- Purpose: shuts a robot's battery bay off from the tunnel where its motors run, and joins the frame's plates there.
- Datum: the robot's middle at floor level; x across, y rearward.
- Rails on both sides: inner faces at x ±135.2.
- Floor pan below: top face at z 34.8. Top plate above: underside at z 215.9. Both are 4.76 mm steel and may be slotted.
- Tunnel-side face at y -60. The motors' outlets reach y -47 and the battery begins at y -79.
- Two battery leads cross at x 0, z 197, in a split grommet for a 25 mm hole. Their M5 ring lugs are already on.
- Spray and dirt come up on the motor side.
- Yearly need: 300.

This is a flat wall that must leave no gap, so it fills the whole opening, 270.5 x 181.1 mm, and is welded to rails, pan and top plate. S235 matches them for welding. It carries little load of its own, so 3.04 mm is enough, and it uses only a small part of the 32 mm between motors and battery.

Laser-cut tabs locate it before welding: one below in the middle, two above at x ±80. The wall therefore can't go in upside down. The tabs are 4 mm high and end inside the 4.76 mm plates, which leaves room for the weld.

The only opening is the 25 mm hole. The finished leads pass through it lug by lug, then the grommet closes round them. It lies high up, 162 mm above the pan.

The model, in FreeCAD:

```python
"""Bulkhead, drawn lying flat: x is across the robot and y the height above the floor. z = 0 is the tunnel-side face, and z runs toward the battery."""

import FreeCAD as App
import Part
from FreeCAD import Vector

BAND_T = 1.9
BRACKET_T = 3.04
FRAME_T = 4.76
BAND_Z = 214
CLEARANCE = 30
FLOOR_Z, CEILING_Z = CLEARANCE + FRAME_T, BAND_Z + BAND_T
RAIL_X = 140
TAB_L = 40
TAB_H = 4
BULKHEAD_TABS = (0,), (-80, 80)
GLAND_HOLE, FRONT_GLAND = 25, (0, 197)


def holes(points, diameter, start, end):
    return [Part.makeCylinder(diameter / 2, end - start, Vector(x, y, start)) for x, y in points]


def tabs(lower, upper, thickness):
    boxes = []
    for u in lower:
        boxes.append(Part.makeBox(TAB_L, TAB_H, thickness, Vector(u - TAB_L / 2, FLOOR_Z - TAB_H, 0)))
    for u in upper:
        boxes.append(Part.makeBox(TAB_L, TAB_H, thickness, Vector(u - TAB_L / 2, CEILING_Z, 0)))
    return boxes


def bulkhead(glands):
    """Shuts a bay off from the motors' tunnel, from the pan to the top plate."""
    plate = Part.makeBox(2 * (RAIL_X - FRAME_T), CEILING_Z - FLOOR_Z, BRACKET_T,
                         Vector(FRAME_T - RAIL_X, FLOOR_Z, 0))
    plate = plate.multiFuse(tabs(*BULKHEAD_TABS, BRACKET_T)).removeSplitter()
    return plate.cut(holes(glands, GLAND_HOLE, 0, BRACKET_T))


result = bulkhead([FRONT_GLAND])
Part.show(result)
```
